- Covers a motor's shaft end and belt at the lower front of a robot's elbow.
- Datums: the elbow's upright joint face, forward positive; heights from the elbow's turning axis.
- At the joint the elbow is 98 mm wide, with a flat face from 39 to 106 mm below the axis. The belt comes down in front of that face. Above it the elbow stands 30 mm further forward, with a level underside, open for the belt. Its 136 mm drum, 117 mm wide, runs on at both sides.
- Two M4 threads, 38 mm either side of the middle, 73 mm below the axis.
- The motor shaft, midway between them, ends at 25 mm. Its plate is 64 wide, 47 high and 5 thick, with a notch 18 high and 6 deep in each side.
- The elbow turns between fixed cheeks, 59 and 60.5 mm from the middle. Nothing may pass 145 mm from the axis.
- Painted, indoors, 400 a year.

The cover carries on the elbow's rounded, drafted shape, so it is sand cast in A356, and at this volume a pattern is enough. Only the two joint faces and the screw holes are machined.

It is a shell with a 3.5 mm wall, open at the back and the top, where the belt passes. The front stands 30 mm from the joint, which leaves 1.5 mm inside to the shaft's end. The lowest front corner is at most √(72² + 107²) = 129 mm from the axis.

Two ears continue the drum's curve at the sides. They stay as cast, so they are kept to 113 mm over all: 2.5 mm from the nearer cheek, enough for a casting's tolerance.

The screws run through solid bosses that fit the notches in the motor's plate. Each clamps 18 mm of metal, with its head sunk in a recess 8 mm wide.

The part in build123d (millimetres):

```python
"""Chin cover. The origin is on the elbow's turning axis, with z up; forward is -y, and the upright joint face lies at y = -42."""

from collections import namedtuple
from build123d import *

def on_x(x, y=0, z=0, way=1):
    return Location(Plane((x, y, z), x_dir=(0, way, 0), z_dir=(way, 0, 0)))


def on_y(y, x=0, z=0, way=1):
    return Location(Plane((x, y, z), x_dir=(-way, 0, 0), z_dir=(0, way, 0)))


def up(place, by):
    return place * Pos(0, 0, by)


Bolts = namedtuple("Bolts", "places size length grip")  # places on the tapped face; grip: what lies under the head
HERE = Location()
CLEAR = {2.5: 2.9, 3: 3.4, 4: 4.5, 5: 5.5, 6: 6.6, 8: 9}  # ISO 273 medium
LEAD = 0.5  # gap between the cover's top and the elbow's underside
DRAFT = 2
SCREW_RECESS = 8
ELBOW_OFFSET = 70
J4_CENTRES = 143
ELBOW_HALF = 50
ELBOW_FRONT = 72
CHIN = 107
ELBOW_CORNER = 24
ELBOW_EDGE = 14
DRUM = 136
NOSE_END = 142
CHIN_SEAM = 39
CHIN_FACE = 42
CHIN_WALL = 3.5
CHIN_EARS = 113  # the chin cover's width over its ears, which turn as cast between the cheeks
CHIN_BOLTS = Bolts([on_y(-CHIN_FACE, s * 38, ELBOW_OFFSET - J4_CENTRES, -1) for s in (-1, 1)], 4, 25, 18)
CUT = Mode.SUBTRACT
ON_BASE = (Align.CENTER, Align.CENTER, Align.MIN)


def outline(points):
    """A sketch through (u, v) corners; a third number rounds that corner."""
    turn = sum(a[0] * b[1] - b[0] * a[1] for a, b in zip(points, [*points[1:], points[0]]))
    with BuildSketch(mode=Mode.PRIVATE) as sketch:
        Polygon(*[p[:2] for p in (points if turn > 0 else points[::-1])], align=None)
        for u, v, *radius in points:
            if radius:
                fillet(sketch.vertices().sort_by_distance((u, v, 0))[0], radius[0])
    return sketch.sketch


def oblong(wide, high, radius=0):
    return outline([(u * wide / 2, v * high / 2, *([radius] if radius else [])) for u, v in ((-1, -1), (1, -1), (1, 1), (-1, 1))])


def prism(place, sketch, high, mode=Mode.ADD, taper=0):
    return extrude(place * sketch, high, taper=taper, mode=mode)


def block(x, y, z, mode=Mode.ADD):
    with Locations([(sum(x) / 2, sum(y) / 2, sum(z) / 2)]):
        Box(abs(x[1] - x[0]), abs(y[1] - y[0]), abs(z[1] - z[0]), mode=mode)


def rod(places, d, long, mode=Mode.ADD):
    with Locations(places):
        Cylinder(d / 2, long, align=ON_BASE, mode=mode)


def turned(profile, place=HERE, mode=Mode.ADD):
    """Revolves (diameter, z) corners about the place's z."""
    return revolve(place * (Plane.XZ * outline([(d / 2, *rest) for d, *rest in profile])), Axis(place), mode=mode)


def clear(bolts, sink=0, sink_deep=0):
    """Clearance holes through what the screws clamp, with a counterbore for the head."""
    rod(bolts.places, CLEAR[bolts.size], bolts.grip, CUT)
    if sink:
        rod([up(p, bolts.grip) for p in bolts.places], sink, sink_deep, CUT)


def edges_on(part, place):
    """The edges that lie in the place's plane."""
    plane = Plane(place)
    return [e for e in part.edges() if all(abs(plane.to_local_coords(e @ t).Z) < 1e-3 for t in (0, 0.3, 0.6, 1))]


def elbow_box(wall=0):
    """The box of the elbow with its chin, drafted both ways from the elbow's turning axis."""
    half, corner = ELBOW_HALF - wall, ELBOW_CORNER - wall
    with BuildPart() as part:
        for way in (-1, 1):
            top = ELBOW_OFFSET + 26 - wall
            prism(on_y(0, way=way), outline([(-half, wall - CHIN, corner), (half, wall - CHIN, corner), (half, top, corner), (-half, top, corner)]), ELBOW_FRONT - wall, taper=1.5)
            fillet(edges_on(part, on_y(way * (ELBOW_FRONT - wall))), ELBOW_EDGE - wall)
    return part.part


def chin_casting(stock=0):
    with BuildPart() as room:
        add(elbow_box(CHIN_WALL))
        for s, place in zip((-1, 1), CHIN_BOLTS.places):
            turned([(0, -3), (22, -3), (24, 30), (0, 30)], Pos(4 * s, 0) * place, CUT)
    with BuildPart() as part:
        add(elbow_box())
        ears = oblong(CHIN_EARS, 2 * CHIN)
        add(prism(on_y(3 - CHIN_FACE, way=-1), ears, 30, Mode.PRIVATE, DRAFT) & turned([(0, -DRUM), (DRUM, -DRUM), (DRUM, DRUM), (0, DRUM)], on_x(0), Mode.PRIVATE))
        block((-DRUM, DRUM), (-NOSE_END, stock - CHIN_FACE), (stock - CHIN_SEAM - LEAD, -CHIN - 1), Mode.INTERSECT)
        add(room.part, mode=CUT)
    return part.part


with BuildPart() as part:
    add(chin_casting())
    clear(CHIN_BOLTS, SCREW_RECESS, 20)

result = part.part
```
